A lift carriage runs between two columns. Small rollers on its side plates keep it centred sideways, and each needs a mount.

- Datum: the side plate's outer face.
- The roller is 30 mm in diameter and 14 mm wide, on an M8 stud 14 mm long with a 3 mm neck.
- Its axis is level and parallel to the side plate, 16.6 mm out. Shims under the mount will set the last few tenths.
- It rolls on the floor of the column's track, 32 mm out.
- The track is 50.6 mm wide, and mount and roller must both fit inside it.
- The roller is pushed toward the side plate with up to 1 kN.
- Yearly need: 2,000.

Mount and roller share the track's width side by side, so the mount has to be slim. A block 18 mm thick, with 3 mm of neck and 14 mm of roller, takes 35 mm of the 50.6. Its thickness also gives the 14 mm stud a full thread.

It stands 26 mm out from the plate, which leaves 6 mm to the track's floor. Its height is 40 mm. The M8 thread runs right through, 16.6 mm from the foot.

The force acts 19 mm from the block's middle but the foot reaches only 9 mm, so the block tries to tip. Two M5 screws, 26 mm apart, hold it with 1,000 x 10 / 9 / 2 = 556 N each. Their threads are blind, 14 mm deep, and the screws come through the side plate.

6061-T6 flat bar needs only sawing, drilling, tapping and anodising.

The model, in OpenSCAD:

```openscad
// Roller block.
// It stands on the side plate, whose outer face lies at x = 0, and carries a roller that runs on the track's floor.

$fn = 96;

COLUMN_X = 330;
TRACK_A = 24;
BEAM_X = 314;
CHEEK_T = 8;
CHEEK_OUT = BEAM_X + CHEEK_T;
SIDE_BLOCK = [26, 18, 40];
SIDE_ROLLER_X = COLUMN_X + TRACK_A - 15.4;

PITCH = 0.8;  // M5
eps = 0.01;

module drill(d, depth) {
    translate([0, 0, -depth - eps])
        cylinder(d = d, h = depth + 2 * eps);
}

// A blind thread, with the drilled hole and the drill's point under it.
module blind_thread(d, depth) {
    core = d - PITCH;
    bottom = depth + 3 * PITCH;
    rotate_extrude()
        polygon([
            [0, eps],
            [0, -bottom - 0.3 * core],
            [core / 2, -bottom],
            [core / 2, -depth],
            [d / 2, -depth],
            [d / 2, eps]
        ]);
}

module roller_block() {
    out = SIDE_BLOCK[0];
    thick = SIDE_BLOCK[1];
    high = SIDE_BLOCK[2];
    difference() {
        translate([0, -thick / 2, -high / 2])
            cube([out, thick, high]);
        for (z = [-13, 13])
            translate([0, 0, z])
                rotate([0, -90, 0])
                    blind_thread(5, 14);
        translate([SIDE_ROLLER_X - CHEEK_OUT, thick / 2, 0])
            rotate([-90, 0, 0])
                drill(8, thick);
    }
}

roller_block();
```
